Under the lower end cap of a vacuum interrupter sits a plastic guide for the moving stem. The cap is only 1.5 mm thick and is a wall of the vacuum, so it can't take screws. This part lies between cap and guide, on the air side. Heights count down from the cap's outer face.

- Cap: stainless steel, flat over 67 mm, with a 32 mm hole on the axis. A bellows stands round the hole on the vacuum side, 33 mm inside.
- Guide: its flange, 54 mm across and 2.5 mm thick, bears at 6 mm. Its tube, 29.2 mm across, runs up through the hole, with a 1 mm fillet at its root.
- Three M4 x 8 screws on a 43 mm circle hold the guide. They must not press on the cap.
- The guide has to be centred on the cap's hole.
- It goes through the vacuum brazing furnace with the interrupter.
- 1,800 a year.

The ring gives the guide's screws some metal that isn't part of the vacuum wall. It is turned from 304L, a stainless steel like the cap's, so the two expand alike in the furnace, and it is brazed on.

A spigot 31.9 mm across and 1.5 mm long centres it in the cap's hole, with 0.05 mm a side left for braze. The spigot is as long as the cap is thick, so it doesn't stand up inside the bellows.

The body is 54 mm across, like the guide's flange, and 6 mm thick. An M4 x 8 screw passes 2.5 mm of flange and enters 5.5 mm, so its tip stops 0.5 mm short of the cap. In a 5 mm ring it would press on the vacuum wall.

The 29.5 mm bore leaves 0.15 mm round the guide's tube. A 1 mm chamfer at its mouth clears the fillet at the tube's root, which would otherwise keep the flange off its seat.

The part in CadQuery (millimetres):

```python
"""Guide ring. z runs up from the face on which the guide bears; the cap's outer face lies at z = 6."""

import cadquery as cq

BRAZE = 0.1  # taken off a spigot that is brazed in
STEM_HEAD = 32
GUIDE_D = 54
GUIDE_RING_T, GUIDE_RING_BORE = 6, 29.5
END_CAP_T = 1.5

bore_r = GUIDE_RING_BORE / 2
spigot_r = (STEM_HEAD - BRAZE) / 2
top = GUIDE_RING_T + END_CAP_T

# The half section (r, z), with the chamfers of the lower face
ring = (
    cq.Workplane("XZ")
    .polyline([
        (bore_r + 1, 0),
        (GUIDE_D / 2 - 0.5, 0),
        (GUIDE_D / 2, 0.5),
        (GUIDE_D / 2, GUIDE_RING_T),
        (spigot_r, GUIDE_RING_T),
        (spigot_r, top),
        (bore_r, top),
        (bore_r, 1),
    ])
    .close()
    .revolve(360, (0, 0), (0, 1))
)

screws = cq.Workplane("XY").polarArray(21.5, 0, 360, 3).circle(4 / 2).extrude(GUIDE_RING_T)

result = ring.cut(screws)
```
